Ties the two rails of a delivery robot together at the top and carries everything in its head. Sizes are from the robot's centre and the floor; left and right are as one faces it.

- Uprights: inner faces 222 mm left and right, 35 mm fore and aft, M5 screws from outside at 1,035 and 1,072 mm height.
- Underside of the platform: 1,110 mm. Between head and rails it passes a neck 111 mm wide inside.
- Units on top, by hole pattern: computer 56 × 112 at 100 left; circuit board 70 × 90 at 108 right, 5 back; loudspeaker 42 × 42 at 10 back, sounding down; screen bracket at ±40, 92 ahead and 108 back.
- Head cover screws from below: ±150, 72 ahead and 80 back.
- Two eye boards stand upright in front, 70 mm each side, 1,146 mm high, holes 74 mm apart, plugs at their backs, 12 mm above the holes.
- Load: a 150 N sideways shove.
- 2,000 a year.

One bent sheet can be both tie and chassis, which saves a stack of brackets in a crowded head. I use 2.5 mm aluminium, laser cut and bent, with pressed-in nuts and standoffs so that each unit is fitted from one side.

The legs turn down inside the uprights and are 108 mm wide, which passes the neck. In a shove each leg carries 75 N from the platform to its upper screws, 39 mm lower. That is 2.9 N m on a net section of 95 × 2.5 mm, about 30 MPa. The legs are soft in bending, so the uprights must stand as cantilevers; the sheet only makes them share the load.

The front edge turns up to 1,172 mm and takes the eye boards, with a window behind each plug. A low flange at the rear matches it, and together they stiffen the middle, where the loudspeaker needs a 46 mm hole. Pairs of slots hold cable ties.

The model, in CadQuery:

```python
"""Crossmember. Ties the rails together and is the head's chassis; its front flange carries the eye boards."""

import cadquery as cq

SIDES = (-1, 1)
CLEAR = {2: 2.4, 3: 3.4, 4: 4.5, 5: 5.5, 6: 6.6, 8: 9}  # ISO 273 medium
CLINCH = {3: 4.2, 4: 5.4, 5: 6.4}  # holes for self-clinching nuts and standoffs
HEAD_SEAM = 1110
HEAD_X = 208
EYE_X = 70
EYE_Z = 1146
HEAD_POSTS = [(s * 150, y) for s in SIDES for y in (-72, 80)]
SPEAKER_Y, SPEAKER_PITCH = 10, 42
UPRIGHT_X = 222
UPRIGHT_Y = 35
UPRIGHT_D = 40
CROSS_T, CROSS_FRONT, CROSS_REAR, CROSS_SCREW_Z = 2.5, -108, 126, (1035, 1072)
BEND_R = 3  # inside radius
PC_X = -100
PC_HOLES = (56, 112)
MOUNT_SCREWS = [(s * 40, y) for s in SIDES for y in (-92, 108)]
CROSS_TIES = {"power": (186, 0), "data": (-190, -9), "stop": (-186, 22), "link": (0, -38), "eyes": (78, -66), "left eye": (-40, -66)}
HEAD_AT = (108, 5)
HEAD_HOLES = (70, 90)
EYE_HOLES = 74
EYE_SOCKET = (0, 12)


def grid(centre, pitch):
    """The four corners of a hole pattern."""
    return [(centre[0] + i * pitch[0] / 2, centre[1] + j * pitch[1] / 2) for i in SIDES for j in SIDES]


def block(x, y, z, w, d, h):
    """A box centred on x and y, standing on z."""
    return cq.Workplane("XY", origin=(x, y, z)).box(w, d, h, centered=(True, True, False))


EYE_STANDOFFS = [s * EYE_X + t * EYE_HOLES / 2 for s in SIDES for t in SIDES]
PC_SCREWS, SPEAKER_SCREWS = grid((PC_X, 0), PC_HOLES), grid((0, SPEAKER_Y), (SPEAKER_PITCH, SPEAKER_PITCH))

t = CROSS_T
z, low = HEAD_SEAM + t / 2, CROSS_SCREW_Z[0] - 13
middle, depth = (CROSS_FRONT + CROSS_REAR) / 2, CROSS_REAR - CROSS_FRONT

web = block(0, middle, HEAD_SEAM, 2 * HEAD_X - 20, depth - t - 16, t).edges("|Z").fillet(40)

# Legs, folded down against the uprights
leg_width = 2 * UPRIGHT_Y + UPRIGHT_D - 2
legs = (
    block(0, 0, low, 2 * UPRIGHT_X, leg_width, HEAD_SEAM + t - low)
    .edges(">Z and |Y").fillet(BEND_R + t)
    .cut(
        block(0, 0, low, 2 * (UPRIGHT_X - t), leg_width, HEAD_SEAM - low)
        .edges(">Z and |Y").fillet(BEND_R)
    )
    .edges("<Z and |X").fillet(6)
)
leg_holes = (
    cq.Workplane("YZ")
    .pushPoints([(s * UPRIGHT_Y, h) for s in SIDES for h in CROSS_SCREW_Z])
    .circle(CLINCH[5] / 2)
    .extrude(UPRIGHT_X + 1, both=True)
)
legs = legs.cut(leg_holes)

# Front and rear flanges, folded up; the rear one is lower
flange_top = EYE_Z + 26
flanges = (
    block(0, middle, HEAD_SEAM, 250, depth, flange_top - HEAD_SEAM)
    .edges("<Z and |X").fillet(BEND_R + t)
    .cut(
        block(0, middle, HEAD_SEAM + t, 250, depth - 2 * t, flange_top - HEAD_SEAM)
        .edges("<Z and |X").fillet(BEND_R)
    )
    .cut(block(0, CROSS_REAR, z + 20, 260, 4 * t, flange_top - z))
    .edges("|Y").filter(lambda e: e.Center().z > z + 15).fillet(6)
)
front_face = cq.Workplane("XZ", origin=(0, CROSS_FRONT, 0))
sockets = (
    front_face
    .pushPoints([(s * EYE_X, EYE_Z + EYE_SOCKET[1]) for s in SIDES])
    .rect(22, 14)
    .extrude(-t)
    .edges("|Y").fillet(4)
)
standoff_holes = (
    front_face
    .pushPoints([(u, EYE_Z) for u in EYE_STANDOFFS])
    .circle(CLINCH[3] / 2)
    .extrude(-t)
)
flanges = flanges.cut(sockets).cut(standoff_holes)

member = web.union(legs).union(flanges)

# A pair of slots for each cable tie; the bundle runs between them
seam = cq.Workplane("XY", origin=(0, 0, HEAD_SEAM))
tie_slots = (
    seam
    .pushPoints([(x, y + s * 9 / 2) for x, y in CROSS_TIES.values() for s in SIDES])
    .slot2D(7, 3.2)
    .extrude(t)
)
member = member.cut(tie_slots)

holes = {
    46: [(0, SPEAKER_Y)],
    CLEAR[4]: HEAD_POSTS,
    CLINCH[4]: MOUNT_SCREWS,
    CLINCH[3]: grid(HEAD_AT, HEAD_HOLES) + PC_SCREWS + SPEAKER_SCREWS,
}
for d, places in holes.items():
    member = member.cut(seam.pushPoints(places).circle(d / 2).extrude(t))

result = member
```
